- Closes the cable window at the back of a robot's foot and carries the sockets for its supply.
- Datum: the window's centre, y sideways, z up.
- Foot: cast iron, window 420 x 80 in a milled seat 472 x 132. M6 threads at y = 0, ±110 and ±220, z = ±51. A 1.5 mm rubber gasket lies between.
- Power socket at y = 0: its body is 81 x 34, with M4 screws at 103 x 32.
- Signal socket M25 at y = 110, air fitting M16 at y = -100, M6 earth screw at y = -160, all at z = 0 and held by nuts from inside.
- The earth screw must have a metal path to the foot.
- Cement dust and rinsing water outside; plugs are pushed in and pulled by hand.
- 300 a year.

Everything here lies in one plane, so a flat blank does the job. I laser-cut it from 3 mm steel DC01, with every opening in the same cut and no bends. The outline is 464 x 124 with 10 mm corners, which covers the gasket's land and stays 4 mm inside the milled seat.

The power socket gets an 82 x 35 opening, half a millimetre clear all round, and four 4.5 mm holes. The threaded fittings get 25.4 and 16.4 mm holes, so their nuts clamp on plain sheet. Ten 6.6 mm holes follow the foot's threads; at 110 mm apart they press the gasket along both long sides.

The earth path decides the finish. Paint would insulate the screw heads, so the panel is zinc-plated. Current then runs from the earth screw through the sheet and the ten fixing screws into the iron, although the gasket separates the two faces. Since these threads take a locking fluid, the path's resistance must be measured.

CAD program (build123d, mm):

```python
"""Connector panel, drawn flat about the window's centre: x is the brief's y, y points down, and z points outward from the gasket."""

import math
from build123d import *

CLEAR = {3: 3.4, 4: 4.5, 5: 5.5, 6: 6.6, 8: 9, 10: 11, 12: 13.5, 16: 17.5, 24: 25}
TOP, BOTTOM, LEFT, RIGHT, FRONT, REAR = "+Z", "-Z", "+Y", "-Y", "+X", "-X"
WAY = {TOP: (0, 0, 1), BOTTOM: (0, 0, -1), LEFT: (0, 1, 0), RIGHT: (0, -1, 0), FRONT: (1, 0, 0), REAR: (-1, 0, 0)}


def side(up, at=(0, 0, 0)):
    return Plane(Vector(at), x_dir=(0, 1, 0) if up in (FRONT, REAR) else (1, 0, 0), z_dir=WAY[up])


def spots(at, up, points):
    return [side(up, at).from_local_coords(p) for p in points]


def grid(at, up, length, width):
    return spots(at, up, [(u * length / 2, v * width / 2) for u in (-1, 1)[:1 + bool(length)] for v in (-1, 1)[:1 + bool(width)]])


def oblong(length, width, r, u=0, v=0):
    return [(u + a * (length / 2 - r), v + b * (width / 2 - r), r) for a, b in ((1, 1), (-1, 1), (-1, -1), (1, -1))]


SHEET = 3
PANEL_AT, PANEL, PANEL_WINDOW = Vector(-682, 0, 100), (464, 124), (420, 80)
PANEL_SCREWS = spots(PANEL_AT, REAR, [(110 * k, s * (PANEL[1] + PANEL_WINDOW[1]) / 4) for k in range(-2, 3) for s in (-1, 1)])
POWER_INLET, SIGNAL_INLET, AIR_INLET, EARTH_STUD = [PANEL_AT + (0, y, 0) for y in (0, 110, -100, -160)]


def belt(wheels, grow=0):
    """The face inside a band laid anticlockwise round circles (u, v, radius); a negative radius hollows the outline."""
    wheels = [(Vector(u, v), r + grow) for u, v, r in wheels]
    runs = []
    for (a, ra), (b, rb) in zip(wheels, wheels[1:] + wheels[:1]):
        normal = (b - a).normalized().rotate(Axis.Z, -math.degrees(math.acos((ra - rb) / (b - a).length)))
        runs.append((a + normal * ra, b + normal * rb))
    edges = []
    for (start, end), (following, _) in zip(runs, runs[1:] + runs[:1]):
        edges += [Edge.make_line(start, end), Edge.make_tangent_arc(end, end - start, following)]
    return Face(Wire(edges))


POWER_SOCKET, POWER_PITCH, SIGNAL_THREAD, AIR_THREAD = (82, 35), (103, 32), 25, 16  # panel housing of size 16 B
POWER_SCREWS = grid(POWER_INLET, REAR, *POWER_PITCH)
PANEL_RIM_HOLES = [(p.Y, p.Z - PANEL_AT.Z, CLEAR[6]) for p in PANEL_SCREWS]
PANEL_HOLES = [*PANEL_RIM_HOLES, (SIGNAL_INLET.Y, 0, SIGNAL_THREAD + 0.4), (AIR_INLET.Y, 0, AIR_THREAD + 0.4), (EARTH_STUD.Y, 0, CLEAR[6]), *[(p.Y, p.Z - PANEL_AT.Z, CLEAR[4]) for p in POWER_SCREWS]]
PANEL_BLANK = belt(oblong(*PANEL, 10)) - belt(oblong(*POWER_SOCKET, 3)), PANEL_HOLES


def plate(outline, holes, thickness):
    with BuildPart() as blank:
        with BuildSketch():
            add(outline)
            for u, v, d in holes:
                with Locations((u, v)):
                    Circle(d / 2, mode=Mode.SUBTRACT)
        extrude(amount=thickness)
    return blank.part


result = plate(*PANEL_BLANK, SHEET)
```
